Two of these identical gears form the middle of a solar toy car's drive, each taking motion from a nine-tooth pinion and passing it to a 31-tooth wheel, both at 10 mm centres, so that every mesh slows by 31:9. Teeth are module 0.5 at 20°, with pinions shifted out by 0.45 module and wheels in by as much; the gear spins on a fixed 1.5 mm steel pin in 4.8 mm of axial room, and the next wheel, 1.6 mm wide, begins 0.9 mm beyond the plane where the gear's large end meets its small one. Speeds reach 2,300 rpm, the tooth force is 0.44 N at stall, friction must be very low without oil, and 100,000 a year are required.

With so little power, friction on the pin matters more than strength. Acetal runs dry on steel, and moulding gives both sets of teeth in one shot at this quantity. Teeth and bore are formed in the same mould half, so they run true to each other.

The ratio and centres lead to 31 and 9 teeth. The wheel is 1.6 mm wide. Over that width, the 0.44 N that the pinion's teeth carry at stall makes only about 0.44 / (1.6 x 0.5 x 0.3) = 2 MPa. The pinion is 2.9 mm long and spans the next wheel, with 0.4 mm past it. That end is chamfered so the wheel slides into mesh during assembly.

The 1.6 mm bore leaves 0.1 mm of play on the pin and about 1 mm of wall under the pinion's teeth. The total length of 4.5 mm leaves 0.3 mm of end float. The gate is sunk in a dimple 0.4 mm deep in the flat face, so its stub cannot rub.

The model, in build123d:

```python
"""Compound gear."""

import math
from build123d import *

DRAFT = 1.0
LEAD_IN = 0.3
DIMPLE_D, DIMPLE_DEPTH, GATE_R = 2.2, 0.4, 3.8  # the gate's dimple, and its distance from the axis
MODULE, PRESSURE_ANGLE, SHIFT, BACKLASH = 0.5, 20.0, 0.45, 0.08
PINION_TEETH, WHEEL_TEETH = 9, 31
PINION_ADDENDUM, WHEEL_ADDENDUM, DEDENDUM = 0.92, 1.03, 1.25  # in modules
FACE = 1.6
PINION_L = 2.9
TOOTH_LEAD = 0.4
GEAR_BORE = 1.6


def lean(height, angle=DRAFT):
    """How far a drafted face moves over that height."""
    return height * math.tan(math.radians(angle))


def turned(*profile):
    """A solid of revolution about Z through (radius, z) points; both ends close on the axis."""
    with BuildPart() as solid:
        with BuildSketch(Plane.XZ):
            Polygon((0, profile[0][1]), *profile, (0, profile[-1][1]), align=None)
        revolve(axis=Axis.Z)
    return solid.part


def cone(d, z0, z1, angle=DRAFT):
    """A round boss or core, d across at z0, that narrows toward z1."""
    return turned((d / 2, z0), (d / 2 - lean(abs(z1 - z0), angle), z1))


def peg(d, z0, z1, lead=LEAD_IN):
    """A parallel peg with a chamfered tip at z1."""
    return turned((d / 2, z0), (d / 2, z1 - math.copysign(lead, z1 - z0)), (d / 2 - lead, z1))


def bore(d, z0, z1, lead=LEAD_IN):
    """A parallel bore with a chamfered mouth at z0."""
    return turned((d / 2 + lead, z0), (d / 2, z0 + math.copysign(lead, z1 - z0)), (d / 2, z1))


def gate_dimple():
    """A dish in a gear's face that sinks the gate's stub below it."""
    return Pos(GATE_R, 0) * cone(DIMPLE_D, FACE, FACE - DIMPLE_DEPTH, 30)


def gear_outline(teeth):
    """Involute teeth, one of them on +X. Pinions are shifted out against undercut, wheels in by as much."""
    shift, addendum = (SHIFT, PINION_ADDENDUM) if teeth == PINION_TEETH else (-SHIFT, WHEEL_ADDENDUM)
    alpha, pitch = math.radians(PRESSURE_ANGLE), MODULE * teeth / 2
    base, root, tip = pitch * math.cos(alpha), pitch + MODULE * (shift - DEDENDUM), pitch + MODULE * (shift + addendum)
    thickness = MODULE * (math.pi / 2 + 2 * shift * math.tan(alpha)) - BACKLASH / 2

    def flank(radius, side):
        roll = math.acos(min(base / radius, 1))
        angle = thickness / (2 * pitch) + math.tan(alpha) - alpha - math.tan(roll) + roll
        return radius * math.cos(angle), side * radius * math.sin(angle)

    with BuildSketch() as tooth:
        with BuildLine():
            for side in (-1, 1):
                Line(flank(root - 0.2, side), flank(base, side))
                Spline([flank(base + (tip - base) * (k / 4) ** 1.5, side) for k in range(5)])
            ThreePointArc(flank(tip, -1), (tip, 0), flank(tip, 1))
            Line(flank(root - 0.2, 1), flank(root - 0.2, -1))
        make_face()
    with BuildSketch() as outline:
        Circle(root)
        with PolarLocations(0, teeth):
            add(tooth.sketch)
        fillet([v for v in outline.vertices() if math.isclose(math.hypot(v.X, v.Y), root, abs_tol=1e-4) and not (abs(v.Y) < 1e-4 < v.X)], 0.3 * MODULE)
    return outline.sketch


def pinion_teeth(z0, z1):
    """The teeth are chamfered at z1, where their wheel slides into mesh."""
    tips = MODULE * (PINION_TEETH + 2 * (SHIFT + PINION_ADDENDUM))
    with BuildPart() as teeth:
        with BuildSketch(Plane.XY.offset(z0)):
            add(gear_outline(PINION_TEETH))
        extrude(amount=z1 - z0)
        add(peg(tips + 2 * TOOTH_LEAD, z0, z1, 2 * TOOTH_LEAD), mode=Mode.INTERSECT)
    return teeth.part


with BuildPart() as gear:
    extrude(gear_outline(WHEEL_TEETH), FACE)
    add(pinion_teeth(0, -PINION_L))
    add(bore(GEAR_BORE, FACE, -PINION_L, 0.2), mode=Mode.SUBTRACT)
    add(gate_dimple(), mode=Mode.SUBTRACT)

result = gear.part
```
